- Holds an upright servo motor in a robot's base and lets its belt be tensioned.
- Datum: motor axis on the top of a milled cast ledge; x toward the driven pulley, z up.
- Ledge: a 66 square window, four M6 threads at (±14, ±39), and a pocket 68 along x by 96 along y.
- Motor: 1.7 kg, hangs below with its mounting face at z = 0. Flange 60 square and 7 thick, pilot 50 × 2.5, four 5.5 holes on a 70 circle at 45°.
- Its pulley's hub is 28 across and starts at z = 3; the pulley's flange, 42 across, starts at z = 16.6.
- Motor, plate and pulley go in together from above, through an opening 72 along x by 98 along y.
- Belt pull: up to 190 N, plus tension. Adjustment: 1.5 each way along x.
- Dry inside; 250 a year.

A flat plate does this job, so I laser-cut it from 5 mm S235, tap it and zinc-plate it. No tooling is needed.

It measures 64 × 92. That leaves 2 mm all round in the pocket, enough for 1.5 of travel, and it passes the opening with 3 or 4 a side. The plate lies across the window, and the motor is screwed up against it from below. So the motor's four M5 holes are threaded in the plate. An M5 × 12 through the 7 mm flange uses all 5 mm and ends flush.

The 50.5 centre hole takes the motor's pilot and passes the pulley's hub. Four slots, 6.6 wide with 3 between end centres, run along x. There is no jack screw: the fitter pulls the motor with a spring balance and tightens four M6. At about 8 kN each and a friction of 0.15 they hold 4.8 kN, far above the belt's pull.

The model, in build123d:

```python
"""Waist motor plate."""

import math
from collections import namedtuple
from build123d import *

FILLET = 3  # only for outlines that are drawn in, which this plate's is not
PITCH = {2.5: 0.45, 3: 0.5, 4: 0.7, 5: 0.8, 6: 1, 8: 1.25, 10: 1.5}
CLEAR = {2.5: 2.9, 3: 3.4, 4: 4.5, 5: 5.5, 6: 6.6, 8: 9, 10: 11}
Holes = namedtuple("Holes", "m points top depth through", defaults=[False])  # for screws of size m


def polar(radius, angle, centre=(0, 0)):
    return centre[0] + radius * math.cos(math.radians(angle)), centre[1] + radius * math.sin(math.radians(angle))


def ring(pcd, count, first=0, centre=(0, 0)):
    return [polar(pcd / 2, first + 360 * k / count, centre) for k in range(count)]


def corners(x, y, centre=(0, 0)):
    return [(centre[0] + a * x, centre[1] + b * y) for a, b in ((1, -1), (1, 1), (-1, 1), (-1, -1))]


def rounded(x0, x1, y0, y1, r):
    """A rectangle as an outline. An outline runs anticlockwise round circles (x, y, r); a negative r is a hollow."""
    return [(x1 - r, y0 + r, r), (x1 - r, y1 - r, r), (x0 + r, y1 - r, r), (x0 + r, y0 + r, r)]


def arcs_of(circles, inset=0):
    """The arcs (x, y, r, first angle, last angle) of an outline drawn in by inset; straight lines join them."""
    def normal(a, b):
        return math.degrees(math.atan2(b[1] - a[1], b[0] - a[0]) - math.acos((a[2] - b[2]) / math.dist(a[:2], b[:2])))

    arcs = []
    for before, here, after in zip(circles[-1:] + circles[:-1], circles, circles[1:] + circles[:1]):
        x, y, r = here
        first, last = normal(before, here), normal(here, after)
        sweep = (last - first) % 360 if r > 0 else -((first - last) % 360)
        if inset > 0 and 0 < r < inset + FILLET + 1:  # a tight corner keeps a radius as it moves in
            tight = min(r, FILLET + 1) + inset
            x, y = polar((r - tight) / math.cos(math.radians(sweep / 2)), first + sweep / 2, (x, y))
            r = tight
        arcs.append((x, y, r - inset, first, first + sweep))
    return arcs


Motor = namedtuple("Motor", "watts frame length flange pilot pcd screw screws shaft reach key plug grams")
MOTOR_400 = Motor(400, 60, 112, 7, 50, 70, 5, 4, 14, 30, 5, 78, 1700)
Plate = namedtuple("Plate", "motor outline thick screw points slide")
PLATE_1 = Plate(MOTOR_400, rounded(-32, 32, -46, 46, 8), 5, 6, corners(14, 39), 0)
TRAVEL = 1.5
RIGHT = Location()


def outline(circles, inset=0, z=0):
    arcs = [[Vector(*polar(r, angle, (x, y)), z) for angle in (a, (a + b) / 2, b)] for x, y, r, a, b in arcs_of(circles, inset)]
    edges = []
    for arc, following in zip(arcs, arcs[1:] + arcs[:1]):
        edges += [Edge.make_three_point_arc(*arc), Edge.make_line(arc[-1], following[0])]
    return Face(Wire(edges))


def broken(profile):
    """The corners of a profile as one point, a chamfer's two or an arc's three. A corner (radius, z, size) has a chamfer, or a radius if the size is negative."""
    points = []
    for before, (r, z, *edge), after in zip(profile[-1:] + profile[:-1], profile, profile[1:] + profile[:1]):
        here = Vector(r, 0, z)
        a, b = [(Vector(p[0], 0, p[1]) - here).normalized() for p in (before, after)]
        size, half = edge[0] if edge else 0, math.radians(a.get_angle(b)) / 2
        if size < 0:
            reach = -size / math.tan(half)
            points.append([here + a * reach, here - (a + b).normalized() * size * (1 / math.sin(half) - 1), here + b * reach])
        else:
            points.append([here + a * size, here + b * size] if size else [here])
    return points


def half_section(profile):
    """The face in XZ that a turned piece is revolved from."""
    points, edges = broken(profile), []
    for corner, following in zip(points, points[1:] + points[:1]):
        if len(corner) > 1:
            edges.append(Edge.make_three_point_arc(*corner) if len(corner) == 3 else Edge.make_line(*corner))
        if (following[0] - corner[-1]).length > 1e-6:
            edges.append(Edge.make_line(corner[-1], following[0]))
    return Face(Wire(edges))


def turned(profile):
    return Solid.revolve(half_section(profile), 360, Axis.Z)


def cut_taps(holes, side=RIGHT):
    """Tapped holes in the part being built; a blind one is drilled three pitches deeper."""
    r, core, drilled = holes.m / 2, (holes.m - PITCH[holes.m]) / 2, holes.depth + 3 * PITCH[holes.m]
    end = [(0, -holes.depth)] if holes.through else [(core, -holes.depth), (core, -drilled), (0, -drilled - 0.36 * core)]
    hole = turned([(0, 0), (r, 0), (r, -holes.depth), *end])
    add([side * Pos(x, y, holes.top) * hole for x, y in holes.points], mode=Mode.SUBTRACT)


def motor_holes(motor):
    return ring(motor.pcd, motor.screws, 135)


def plate_motor_taps(plate):
    return Holes(plate.motor.screw, motor_holes(plate.motor), plate.thick, plate.thick, True)


plate = PLATE_1

with BuildPart() as part:
    with BuildSketch():
        add(outline(plate.outline))
        Circle(plate.motor.pilot / 2 + 0.25, mode=Mode.SUBTRACT)
        with Locations(plate.points):
            SlotCenterToCenter(2 * TRAVEL, CLEAR[plate.screw], rotation=plate.slide, mode=Mode.SUBTRACT)
    extrude(amount=plate.thick)
    cut_taps(plate_motor_taps(plate))

result = part.part
```
